Inside a sliding hollow arm, eight loose leads come off a rolling loop and must be held in line. Please design the holder. The arm's bore is 89.4 mm; positions are (across, up) from its axis.

Four leads, 4, 5, 5 and 6 mm thick, run at height 35.5, at -20, -14, -7.5 and -0.5 across. Four more, 4, 4, 3 and 4 mm, run at height 10, at 6, 11.5, 16.5 and 21.5. These last four turn round in front of the holder and go back past it, between 32 and 38.5 across and -11 to 16 up.

The leads arrive with plugs, contacts or lugs on, so none can be threaded through a hole. There are 40 mm of free length along the arm. Its flat underside, at -43, has two countersunk holes for M3 screws at 25.5 to each side. Service staff must be able to free the holder from outside. We need 100 a year.

The plugs decide the shape. I start from a disc of 89.1 mm, which slides into the bore, and open a 42 mm wide window from below up to the axis. From there each lead is pushed sideways into its own clip.

A clip is a round seat of the lead's diameter whose mouth lies 0.3 diameters below its centre. The mouth is then 0.8 diameters wide, so the lead's sheath squeezes in and stays. Neighbouring seats in a row keep 1.5 mm of wall between them. The opening up to the higher row ends at 2.5 across, from height 8.8 upward, which leaves 1.5 mm beside the lower row's first seat too. If it ended at 3.3, that lip would be only 0.7 mm thick, and pressing the lead in could break it. A separate notch on one side lets the four returning leads pass.

The guide is 22 mm long, enough to hold the leads straight and to give the feet some body. Two 4 mm holes in the feet take heat-set M3 inserts, so screws from under the arm hold it and can be undone often.

A mould would not pay back at 100 a year, so I print it in PA12 powder, which is tough enough for the clips.

The model, in CadQuery:

```python
"""Cable guide. Each lead clips in from the window, which passes any of the plugs; the four returning leads pass through the notch. Two screws free it. Drawn from the bore's axis: x across, y up, z along the arm"""

import cadquery as cq

ARM_Z = 890  # height of the bore's axis in the machine
COLUMN_BORE = 90
RAIL_Z = 849
RAIL_SHOULDER = 2
LAND_Z = RAIL_Z - RAIL_SHOULDER - ARM_Z
ARM_VOID = COLUMN_BORE - 0.6
GUIDE_T, GUIDE_FOOT, INSERT = 22, (25.5, -35), (4, 4)  # the cable guide; places, across and up from the bore's axis, of its two M3 heat-set inserts, and their size
SCREW_LENGTH = 12

HIGH_RUN, LOW_RUN = 35.5, 10  # heights of the two rows over the bore's axis; they let every lead's loop roll at a radius of 7.8 diameters or more
# each loose lead's diameter; across and up from the bore's axis in the guide
LEADS = {
    "filament": (4, (-20, HIGH_RUN)),
    "data": (5, (-14, HIGH_RUN)),
    "supply and earth": (5, (-7.5, HIGH_RUN)),
    "tube drive": (6, (-0.5, HIGH_RUN)),
    "video": (4, (6, LOW_RUN)),
    "monitor supply": (4, (11.5, LOW_RUN)),
    "lamp": (3, (16.5, LOW_RUN)),
    "earth": (4, (21.5, LOW_RUN)),
}
CLIP_MOUTH = 0.3
FIRST_LIP = (2.5, 3.5, 8.8, 34)  # across from and to, up from and to: fills out the lip beside the lower row's first seat to 1.5


def window(x0, x1, y0, y1):
    """A block through the guide's thickness."""
    return cq.Workplane("XY", origin=(x0, y0, 0)).box(x1 - x0, y1 - y0, GUIDE_T, centered=False)


guide = (
    cq.Workplane("XY")
    .circle(ARM_VOID / 2 - 0.15)
    .extrude(GUIDE_T)
    .cut(window(-21, 21, -ARM_VOID, 0))
    .cut(window(29, ARM_VOID, -15, 20).edges("|Z").fillet(3))
)

for d, (y, z) in LEADS.values():
    seat = cq.Workplane("XY").center(y, z).circle(d / 2).extrude(GUIDE_T)
    guide = guide.cut(window(y - d / 2 - 0.8, y + d / 2 + 0.8, -15, z - CLIP_MOUTH * d)).cut(seat)

guide = guide.union(window(*FIRST_LIP))

insert_holes = (
    cq.Workplane("XZ", origin=(0, LAND_Z, GUIDE_T / 2))
    .pushPoints([(-GUIDE_FOOT[0], 0), (GUIDE_FOOT[0], 0)])
    .circle(INSERT[0] / 2)
    .extrude(-(SCREW_LENGTH + 1.5))
)
guide = guide.cut(insert_holes)

result = guide
```
